In a row of open-sided terminal housings, some neighbours carry different phases, rated 500 V. This part goes between them. It closes the open side of one housing and stops a jumper from reaching across.

Datum: rail centre, top of the lips, on the housing's open face; y to the meter side, z up. The housing is 99.6 mm long and has 2 mm round holes, 7.2 mm deep, at (-46.8, 12), (46.8, 10.5), (-23.6, 3.2) and (-14.5, 34.8). Test sockets rise from (-23.7, 18.0) and (23.7, 16.5), leaning 35° outward; their plugs have 8 mm shrouds, as wide as a housing. Jumper slots run parallel, 8.1 mm further in. Levers swing over an arch of 41.5 mm radius about (4, 4.5). A label strip, 11 x 0.3 mm, crosses at (-18.6, 42.6).

The rail space is tight. Indoors, V-0. 120,000 a year.

This is a flat wall with the housing's silhouette, changed only where its job differs. It has no jumper slot: the wall runs on across that place, so a jumper cannot pass. It is notched beside the sockets, because a plug's shroud needs the full width. A dovetail on top lets the label strip run through.

At 1.5 mm thick, six plates take 9 mm of rail. The foot stays 0.2 mm above the rail, so the plate never lifts its housing.

Four six-sided pegs, 3 mm long and 2.2 mm over their corners, go into the 2 mm round holes. Only the corners crush, 0.1 mm each, so the plate presses on by hand and stays with its housing until the row is closed. Their tips are chamfered 0.3 mm.

The plate is moulded flat in PA6 V0, with the pegs along the draw, so the tool needs no slides.

The part in build123d (millimetres):

```python
"""Separator plate."""

from build123d import *

FRONT, REAR = -1, 1  # transformer side, meter side
PLATE_T = 1.5
END_Y = 49.8
DROP = 1.5  # the meter side lies lower
KNEE_Y, KNEE_Z, SOCKET_TILT = 28, 15, 35
SOCKET_AT = -5.3
JUMPER_AT = -13.4
LEDGE = 6
SHOULDER = 14.2
FENCE = 21.5
SHROUD_D = 8.1  # room for a shrouded plug to IEC 61010-031
JUMPER_SLOT = 4
JUMPER_SEAT = 12
PIVOT_Y = 4
PIVOT_Z = 4.5
ARCH_R = 41.5
ARCH_ENDS = (17, -29)
STRIP_Y = -18.6
STRIP_Z = 42.6
STRIP_W = 11
LIP_Z = 43.7
PEGS, PEG_D, PEG_L, CRUSH = [(-46.8, 12), (46.8, 10.5), (-23.6, 3.2), (-14.5, 34.8)], 2, 3, 0.1


def end_frame(side, tilt=SOCKET_TILT):
    """At one end of the housing: y runs outward and down, z leans outward along the test socket."""
    return Pos(0, side * KNEE_Y, KNEE_Z - DROP * (side == REAR)) * Rot(0, 0, 90 - 90 * side) * Rot(-tilt, 0, 0)


def on(frame, *points):
    """Points of a leaning frame as (y, z) of the side view."""
    return [tuple((frame * Pos(0, *p)).position)[1:] for p in points]


def at_end(side, *points):
    return [(side * y, z - DROP * (side == REAR)) for y, z in points]


def both_ways(*points):
    """A symmetric outline from its right half."""
    return [*points, *[(-a, b) for a, b in reversed(points)]]


PIVOT = Pos(0, PIVOT_Y, PIVOT_Z)
BELLY = [(33.6, -DROP), (36.6, -DROP), (38.7, -0.2)]  # covers the housing's wire clamp on the meter side, which reaches below the rail's top


def shoulder(side, jumper_slot):
    """One end of a slice, from its nose up past socket and jumper slot."""
    outer, inner = SOCKET_AT + SHROUD_D / 2 + 0.05, SOCKET_AT - SHROUD_D / 2 + 0.65
    near, far = JUMPER_AT + JUMPER_SLOT / 2, JUMPER_AT - JUMPER_SLOT / 2
    nose = at_end(side, (47.6, 6.7), (49.5, 8.6), (END_Y, 11), (48.8, 11.5), (48.8, 14.5), (END_Y, 15), (49.3, 19.7), (43, 24.5))
    notch = [(outer + 0.6, SHOULDER), (outer, SHOULDER - 3.2), (outer, LEDGE), (inner, LEDGE), (inner, FENCE)]
    slot = [(near, FENCE), (near, JUMPER_SEAT), (far, JUMPER_SEAT), (far, 19)] if jumper_slot else [(far, FENCE)]
    return nose + on(end_frame(side), *notch, *slot)


def slice_view(foot, crown, jumper_slot):
    with BuildSketch() as view:
        with BuildLine():
            start, end = (on(PIVOT * Rot(angle, 0, 0), (0, ARCH_R))[0] for angle in ARCH_ENDS)
            Polyline(end, *shoulder(REAR, jumper_slot)[::-1], *foot, (-36.6, 0), *shoulder(FRONT, jumper_slot), *crown, start)
            RadiusArc(start, end, ARCH_R)
        make_face()
    return view.sketch


def marker_seat(groove):
    """Dovetail for the marking strip; the housings have a groove for clip-in markers under it, this plate has none."""
    half = [(STRIP_W / 2 - 0.45, LIP_Z), (STRIP_W / 2 + 0.1, STRIP_Z)]
    if groove:
        half += [(3.6, STRIP_Z), (3.6, 41), (1.5, 41), (1.5, 38.3), (0.7, 37.5)]
    return [(-25.3, LIP_Z), *[(STRIP_Y - y, z) for y, z in both_ways(*half)]]


with BuildPart() as plate:
    with BuildSketch(Plane.YZ):
        add(slice_view([*BELLY[::-1], (31.2, 0.2), (-22.5, 0.2)], marker_seat(False), False))
    extrude(amount=PLATE_T)
    with BuildSketch(Plane.YZ), Locations(PEGS):  # their corners crush in the round holes
        RegularPolygon(PEG_D / 2 + CRUSH, 6)
    extrude(amount=-PEG_L)
    chamfer(plate.edges().group_by(Axis.X)[0], 0.3)

result = plate.part
```
